A clear loading hatch in a machine's wall must shut against something firm, and its guard lock needs a place beside that. One part does both.

- It fastens to the side of a 30 mm slotted upright. The slot's middle lies 9 mm behind the hatch's inner face.
- The hatch's free edge runs 3 mm from that side of the upright.
- Guard lock: 120 mm long, 40 deep, starting 7 mm behind the hatch's inner face. Two M4 screws, 90 mm apart, 27 mm behind that face.
- The lock can hold the hatch with 2,000 N, 13 mm above the lock's foot.
- The screws to the upright must be reachable with the lock fitted.
- 12 a year.

A flat plate on the side of the upright can meet the hatch with its edge and carry the lock on its face, so no bend or bracket is needed. It is 6061, 180 × 47 × 8 mm, cut from plate, then drilled and tapped.

The thickness comes from the gap: the hatch's edge is 3 mm from the upright, so an 8 mm plate laps it by 5 mm along the full 180. It also gives the lock's M4 threads eleven turns.

The depth of 47 mm ends level with the lock's body. The length lets the two fixing screws stand at ±75 mm, outside the lock's ±60, where a key still reaches them. Their holes are 9 mm from the stop edge, in line with the slot.

Pulled with 2,000 N, 21 mm off the upright, the plate pries on its edge, 9 mm from the screws. Each then carries 2.3 kN, or 266 MPa, and 114 in shear, which grade 70 stands.

The part in OpenSCAD (millimetres):

```openscad
// Hatch stop. The hatch shuts against its edge y = 0, and its lock stands on it.

$fn = 96;
eps = 0.01;

PANE_T = 6;
CLEAR_M4 = 4.5;

LOCK_SIZE = [120, 40, 22];
LOCK_GAP = 7;
LOCK_BOLTS = [for (x = [-45, 45]) [x, LOCK_GAP + LOCK_SIZE[1] / 2, 0]];
HATCH_STOP_T = 8;
HATCH_STOP_BOLTS = [for (x = [-75, 75]) [x, 15 - PANE_T, 0]];

// A box between these limits; r rounds its upright edges.
module block(xs, ys, zs, r) {
    translate([xs[0], ys[0], zs[0]])
        linear_extrude(zs[1] - zs[0])
            offset(r) offset(delta = -r)
                square([xs[1] - xs[0], ys[1] - ys[0]]);
}

// Through holes, down from the top face.
module drill(points, d, depth) {
    for (p = points)
        translate(p - [0, 0, depth + eps])
            cylinder(d = d, h = depth + 2 * eps);
}

difference() {
    block([-90, 90], [0, LOCK_GAP + LOCK_SIZE[1]], [-HATCH_STOP_T, 0], r = 2);
    drill(HATCH_STOP_BOLTS, CLEAR_M4, HATCH_STOP_T);
    drill(LOCK_BOLTS, 4, HATCH_STOP_T);
}
```
